This pawl makes the ratchet of crimping pliers complete its stroke before it reopens; 50,000 are needed a year. It rocks on a 4.89 mm stud, in a space 3.9 mm wide between washers. From the stud, with x pointing away from the ratchet, the centre of the toothed arc is at (−24, 0). The teeth are 2.8 mm thick, with tips at 17.1 mm and roots at 16.1 mm from that centre. Beyond them is a gap with its floor at 14.3 mm. The pawl must trail over the teeth both ways, turn upright only in the gap, and prop itself against a tooth, tilted 23.5°, with about 1 kN. A light spring of 0.5 mm wire pulls toward a stud 31 mm away, 12° clockwise from x. A finger must reach the pawl through a 5.5 mm slot in the handle's face, about 8 mm above the pivot.

Its reach decides how the pawl works. With the nose 9 mm from the stud it comes to 15 mm from the ratchet's centre: too long to pass the teeth upright, but 0.7 mm clear of the gap's floor.

The nose is a chisel whose end, 1.2 mm wide and raked 15°, lies flat on a tooth when propped. After rounding, about 0.8 mm of it is flat, so the pressure is 1000 / (0.8 × 2.8) = 450 MPa. Hence hardened C45, with the nose shaved after blanking to get a clean edge.

The body is 3 mm thick, which runs freely between the washers. A tail carries a 2 mm spring hole, 8 mm from the pivot and in line with the spring's stud, so the spring always turns the nose back toward the ratchet. This hole is drilled, as a 2 mm punch would break in 3 mm of C45. The release lever, 4.4 mm wide, leans at 55° and stands about 6 mm out of the slot when the pawl is upright. Radii of 0.8 mm join the arms to the 12 mm hub.

CAD program (CadQuery, mm):

```python
"""Pawl. Nose, release lever, and a tail for the spring. Too long to pass the teeth upright, it trails either way."""

from math import atan2, cos, degrees, hypot, radians, sin
import cadquery as cq


def polar(radius, angle):
    return cq.Vector(radius * cos(radians(angle)), radius * sin(radians(angle)))


def bearing(vector):
    return degrees(atan2(vector.y, vector.x))


TOOTH_R = 0.25
PAWL_THICK, PAWL_HUB, PAWL_NOSE = 3, 6, 9
NOSE_FACE, NOSE_RAKE, NOSE_FLANK = 1.2, 15, 16  # a chisel end that lies flat on a tooth
LEVER, LEVER_WIDTH, TAIL_ANGLE = polar(13, 55), 4.4, -12
TAIL = polar(8, TAIL_ANGLE)
HOOK_HOLE, HOOK_EYE = 2, 2.6
STUD = 5


def arm(end, width):
    """A round-ended bar from the hub's centre to end."""
    return (
        cq.Workplane("XY")
        .center(end.x / 2, end.y / 2)
        .slot2D(end.Length + width, width, bearing(end))
        .extrude(PAWL_THICK)
    )


NOSE_TIP = cq.Vector(-PAWL_NOSE, 0)
NOSE_HEEL = NOSE_TIP + polar(NOSE_FACE, NOSE_RAKE - 90)

nose = (
    cq.Workplane("XY")
    .polyline([NOSE_TIP, NOSE_HEEL, NOSE_HEEL + polar(8, -NOSE_FLANK), NOSE_TIP + polar(9, NOSE_FLANK)])
    .close()
    .extrude(PAWL_THICK)
    .faces("<X")
    .edges("|Z")
    .fillet(TOOTH_R)
)

pawl = (
    cq.Workplane("XY")
    .circle(PAWL_HUB)
    .extrude(PAWL_THICK)
    .union(nose)
    .union(arm(LEVER, LEVER_WIDTH))
    .union(arm(TAIL, 2 * HOOK_EYE))
)
pawl = (
    pawl.edges("|Z")
    .filter(lambda e: abs(hypot(e.Center().x, e.Center().y) - PAWL_HUB) < 0.001)
    .fillet(0.8)
)
pawl = (
    pawl.faces(">Z")
    .workplane(origin=(0, 0, 0))
    .hole(STUD)
    .moveTo(TAIL.x, TAIL.y)
    .hole(HOOK_HOLE)
)

result = pawl
```
